At the end of a small cross slide, this part holds the feed nut in line with the carriage. Take the rail's centre line, the rail's top and the bed's end face as datum. Seen from outside the slide, the bed's end face reaches from 9 mm on the right to 15 mm on the left and from 3.5 to 8 mm below the rail's top, with M2 threads at 6.5 mm and 12 mm on those sides, 5.75 mm down. The nut's axis lies on the centre line, 1 mm above the rail's top. The nut enters from the slide's side with a head 8.04 mm across and 3 mm long, then a neck 7.04 mm across that must stand out beyond. The feed screw pushes the nut outward with up to 23 N. A roof passes 6.3 mm above the rail's top. The shop needs 300 a year.

The nut must stay square to the slide under an outward push. A plain plate of 6061, milled and anodised, does it: 24 mm wide to match the bed's end, 14 mm high and 4 mm thick.

The nut's seat is bored from the face that meets the bed, so it is square to the slide. The 8 mm bore is 3 mm deep and grips the head by 0.04 mm. The last 1 mm narrows to 7.2 mm, and the thrust seats the nut's shoulder on that ledge instead of pushing it out.

The top stands 6 mm above the rail, which leaves 1 mm of metal over the bore and 0.3 mm under the roof. Thrust tips the plate about its lower edge: 23 × 9 / 2.25 = 92 N, of which the nearer M2 screw takes 92 × 12 / 18.5 = 60 N, well within its preload.

CAD program (FreeCAD, mm):

```python
"""Y bracket, drawn lying on its outer face: x runs from the rail's centre line to the 15 mm side, y up from the rail's top, and z from the bed's end face into the slide."""

import FreeCAD as App
import Part
from FreeCAD import Vector

GAP = 0.2  # between faces that only pass each other
LEAD_IN = 0.3
M2_CLEAR = 2.2
RAIL_W = 18
RAIL_H = 3.5
BED_T = 4.5
X_CARRIAGE_L = 24
SCREW_AXIS = 1
BRACKET_T, BRACKET_TOP = 4, 6
Y_BRACKET_SCREWS = (-6.5, 12)
BRACKET_SCREW_Z = -RAIL_H - BED_T / 2
NUT_D = 8
NUT_HEAD_L = 3
NUT_NECK_D = 7
Y_BRACKET_PLAN = (-RAIL_W / 2, X_CARRIAGE_L - RAIL_W / 2, -RAIL_H - BED_T, BRACKET_TOP)


def nut_seat(x, y):
    r = NUT_D / 2
    return [
        drill(NUT_NECK_D + GAP, BRACKET_T, x, y),
        drill(NUT_D, NUT_HEAD_L, x, y),
        Part.makeCone(r, r + LEAD_IN, LEAD_IN, Vector(x, y, -LEAD_IN)),
    ]


def bracket_holes(screws):
    return [*nut_seat(0, SCREW_AXIS), *[drill(M2_CLEAR, BRACKET_T, x, BRACKET_SCREW_Z) for x in screws]]


def slab(plan, z0, z1):
    """A rectangle in plan, extruded from z0 to z1."""
    x0, x1, y0, y1 = plan
    return Part.makeBox(x1 - x0, y1 - y0, z1 - z0, Vector(x0, y0, z0))


def drill(d, depth, x, y):
    return Part.makeCylinder(d / 2, depth, Vector(x, y, -depth))


plan = Y_BRACKET_PLAN
screws = Y_BRACKET_SCREWS

piece = slab(plan, -BRACKET_T, 0)
piece = piece.makeChamfer(LEAD_IN, [e for e in piece.Edges if abs(e.CenterOfMass.z + BRACKET_T) < 1e-6])
for hole in bracket_holes(screws):
    piece = piece.cut(hole)

result = piece.removeSplitter()
Part.show(result)
```
